A slider inside the cover of an ankle trainer drives a link outside it, and this bar joins the two. It starts in an 8 mm bore, 12 mm deep, in the side of the aluminium slider, where an M3 hole meets the bore halfway down. Measured outward from the slider's side face, the bar passes a slot in the cover's wall between about 1 and 4 mm, with 5 mm free below its axis. The link's inner face lies at 16.4 mm; the link turns on an 8.08 mm bronze bore, 4.04 mm wide, and must come off for service. A guard's wall stands at 26 mm, and the parts may sway 2.6 mm toward it. The link's force reverses at each stroke and reaches 450 N. Yearly need: 3,000.

This is a cantilever, so bending decides it. The link pulls about 18 mm from the slider: 450 x 18 = 8,100 N mm, or 160 MPa in an 8 mm bar. As the load reverses at every stroke I take 42CrMo4, which leaves ample margin against fatigue. A thicker bar would need a bigger bore, and the cover's slot has little room for it.

The shank is 0.02 mm oversize and pressed into the slider. Halfway along the seat a groove, 7 mm in diameter, takes the set screw's tip, so the bar cannot creep out. A 12 mm collar stops the link on the inside; it sits beyond the cover's wall, where there is room. Outside, an E-clip holds the link with 0.3 mm of play, and the tip ends 2.9 mm short of the guard. It is turned from bar in two clampings and blackened.

The part in OpenSCAD (millimetres):

```openscad
// Crossbar. Pressed into the slider, and kept there by a set screw in its groove; it carries the link outside the cover.

$fn = 96;

SHEET = 3.04;
CRADLE_W = 126;
PIVOT_FLANGE_T = 2.6;
JOURNAL_D = 8;
BUSH_FLANGE_T = 1;
END_PLAY = 0.3;
CHEEK_OUT = CRADLE_W / 2;
ARM_IN = CHEEK_OUT + PIVOT_FLANGE_T + END_PLAY;
ARM_OUT = ARM_IN + SHEET;
SLIDER_SIDE_Y = 54;
CROSS_DEEP = 12;
CROSS_PRESS = 0.02;
CROSS_GROOVE_D = 7;
CROSS_GROOVE_W = 3.4;
COLLAR_D = 12;
COLLAR_T = 1.5;
LINK_Y = ARM_OUT + COLLAR_T;
LINK_CLIP = [6, 12, 0.7];
CLIP_PLAY = 0.1;
CLIP_TIP = 1.5;
EYE_L = SHEET + BUSH_FLANGE_T + END_PLAY;  // a pin's length from the link's face to its clip

// A solid of revolution about z from points [diameter, z].
module turned(profile) {
    rotate_extrude()
        polygon([for (p = profile) [p[0] / 2, p[1]]]);
}

// A shaft's end with the groove for an E-clip, from z on.
function clip_end(d, clip, z) =
    let (groove_d = clip[0], far = z + clip[2] + CLIP_PLAY)
    [[d, z], [groove_d, z], [groove_d, far], [d, far], [d, far + CLIP_TIP - 0.5], [d - 1, far + CLIP_TIP]];

CROSS_D = JOURNAL_D + CROSS_PRESS;
CROSSBAR_COLLAR = LINK_Y - SLIDER_SIDE_Y;
CROSSBAR_SHANK = [
    [CROSS_D - 0.8, -CROSS_DEEP],
    [CROSS_D, 1 - CROSS_DEEP],
    [CROSS_D, CROSSBAR_COLLAR - COLLAR_T],
    [COLLAR_D, CROSSBAR_COLLAR - COLLAR_T]
];
CROSSBAR_EYE = concat(
    [[COLLAR_D, CROSSBAR_COLLAR], [JOURNAL_D, CROSSBAR_COLLAR]],
    clip_end(JOURNAL_D, LINK_CLIP, CROSSBAR_COLLAR + EYE_L)
);

difference() {
    turned(concat(
        [[0, -CROSS_DEEP]],
        CROSSBAR_SHANK,
        CROSSBAR_EYE,
        [[0, CROSSBAR_EYE[len(CROSSBAR_EYE) - 1][1]]]
    ));
    translate([0, 0, -CROSS_DEEP / 2])
        linear_extrude(CROSS_GROOVE_W, center = true)
            difference() {
                circle(d = COLLAR_D);
                circle(d = CROSS_GROOVE_D);
            }
}
```
